Under a cooled reagent rack, a small gear motor turns a rotor whose magnets stir a vial through the rack's floor. This part holds the motor upright.

Datum: the motor's axis at cabinet floor level; y toward the back.
- Motor face at z 86, with the body hanging below: 25 across, 50 long. Boss 7 across and 2.5 high; two M3 threads at x ±8.5.
- Rotor 36 across, starting 4 above the motor face. Its top passes 1 mm under the rack's well, so height matters.
- M4 threads in the floor at (±8, 29).
- Another drive's frame stands in front of y -16, up to z 52.
- Motor and rotor weigh about 0.13 kg; peak torque 0.08 N m.
- Condensation is possible.
- 400 a year.

The motor hangs 36 mm above the floor and the floor's threads are 29 mm behind the axis, so the simplest shape is a Z: a shelf, a web and a foot. It is cut from 1.5 mm steel and folded twice, with no tooling. Zinc plating protects it from condensation.

The shelf's underside is at 86, directly on the motor face. The rotor starts 4 mm above that face, so 2.5 mm remains over the sheet for the heads of the M3 screws. The web stands 16 mm behind the axis, 3.5 clear of the motor body.

Everything is 30 mm wide, enough for both pairs of screws. The foot points backwards, away from the neighbouring drive, where a screwdriver can reach it from above. A 7.2 hole centres the motor on its boss.

The model, in OpenSCAD:

```openscad
// Stirrer bracket. The cabinet floor lies at z = 18 here, so the motor's face is at z = 104.

$fn = 96;

BASE_Z = 15;
BASE_T = 3;
FLOOR = BASE_Z + BASE_T;
SHEET = 1.5;
CENTRE = [[0, 0]];

STIRRER_Z = 104;
STIRRER_FIX = [[-8.5, 0], [8.5, 0]];

WIDTH = 30;
FRONT = -13;
WEB = 16;
BACK = 36;
BEND = SHEET;  // inner bend radius
eps = 0.01;

function arc(centre, r, from, to) =
    let (steps = $fn / 4)
    [for (i = [0:steps])
        let (a = from + (to - from) * i / steps)
        centre + r * [cos(a), sin(a)]];

// The section of the bent sheet, in (y, z).
module strip() {
    top = [WEB - BEND, STIRRER_Z - BEND];
    foot = [WEB + SHEET + BEND, FLOOR + SHEET + BEND];
    polygon(concat(
        [[FRONT, STIRRER_Z]],
        arc(top, BEND, 90, 0),
        arc(foot, BEND + SHEET, 180, 270),
        [[BACK, FLOOR], [BACK, FLOOR + SHEET]],
        arc(foot, BEND, 270, 180),
        arc(top, BEND + SHEET, 0, 90),
        [[FRONT, STIRRER_Z + SHEET]]
    ));
}

// Holes through a sheet whose underside lies at z.
module holes(d, spots, z) {
    for (spot = spots)
        translate([spot[0], spot[1], z - eps])
            cylinder(d = d, h = SHEET + 2 * eps);
}

module bracket() {
    difference() {
        rotate([90, 0, 90])
            linear_extrude(height = WIDTH, center = true)
                strip();
        holes(7.2, CENTRE, STIRRER_Z);
        holes(3.4, STIRRER_FIX, STIRRER_Z);
        holes(4.5, [[-8, 29], [8, 29]], FLOOR);
    }
}

bracket();
```
